The round window of an instrument cover is fitted from inside against a lip. Something must centre the glass, press it on its gasket and stay put for years. Datum: the lip's inner face, distances inward.

- Cover: internal thread M84 x 1.5 from 3.6 to 15.6 mm; plain bore of 82.5 mm from 0 to 3.6 mm.
- From the lip come a silicone gasket 78 x 70 x 2 mm, a glass disc 78 x 8 mm (thickness ± 0.3) and a slip washer 78 x 70 x 0.5 mm.
- The gasket wants a squeeze of 15 to 25% at any glass thickness.
- View: 68 mm across must stay open.
- Electronics begin 15.6 mm from the lip; keep 1 mm clear.
- IP65, outdoors, -20 to 60 °C. No turning force may reach the glass.
- Fitted by hand with a simple flat tool; 3,000 yearly.

Glass thickness varies by 0.6 mm in all, more than the whole squeeze allowed. A ring driven to a fixed stop would therefore crush one gasket and leave the next loose. This one is set by angle: a quarter turn past first touch is 1.5 / 4 = 0.375 mm, or 19% of the gasket, whatever the glass. Thread lock then holds it.

A skirt of 79 mm bore reaches past the glass and centres it with 0.5 mm all round. It ends 0.6 mm short of the lip, so the thinnest glass is still clamped.

The ring is turned from 6061-T6 and anodised black against reflections. The thread is 7 mm long and the web 3.5 mm thick. Its 70 mm bore clears the view. Two slots, 4 mm wide and 1.5 mm deep, take a flat tool. With nominal glass the back lies 13.6 mm from the lip, 2 mm clear of the electronics.

The part in build123d (millimetres):

```python
"""Window ring. Set with thread lock a quarter turn past first touch, it squeezes the gasket by a fifth. Its skirt centres the glass.
Here z = 0 is the ring's back, 13.6 from the lip with nominal glass, and z runs toward the lip.
FRONT_L, GLASS_Z and RING_Z are counted from the cover's open end."""

from build123d import *

RING_M = 84
FRONT_L = 91
LIP = 6
GLASS_D = 78
GLASS_T = 8
GASKET_SET = 1.6
SLIP_T = 0.5
RING_T, RING_BORE, RING_THREAD_L, RING_SLOT_W, RING_SLOT_H = 3.5, 70, 7, 4, 1.5
RING_TAKE_UP = 0.6  # between the ring's skirt and the lip, for thin glass and a thin gasket
GLASS_Z = FRONT_L - LIP - GASKET_SET - GLASS_T
RING_Z = GLASS_Z - SLIP_T - RING_T
RING_L = FRONT_L - LIP - RING_TAKE_UP - RING_Z
UP = (Align.CENTER, Align.CENTER, Align.MIN)
CUT = Mode.SUBTRACT


def section(*points):
    """Half section through (diameter, z) points, to revolve about z."""
    with BuildSketch(Plane.XZ) as half:
        Polygon(*[(d / 2, z) for d, z in points], align=None)
    return half.sketch


skirt, room = RING_M - 2, GLASS_D + 1
with BuildPart() as ring:
    revolve(section((RING_BORE, 0), (skirt, 0), (RING_M, 1), (RING_M, RING_THREAD_L - 1), (skirt, RING_THREAD_L),
                    (skirt, RING_L), (room, RING_L), (room, RING_T), (RING_BORE, RING_T)), Axis.Z)
    Box(2 * RING_M, RING_SLOT_W, RING_SLOT_H, align=UP, mode=CUT)  # for a flat key

result = ring.part
```
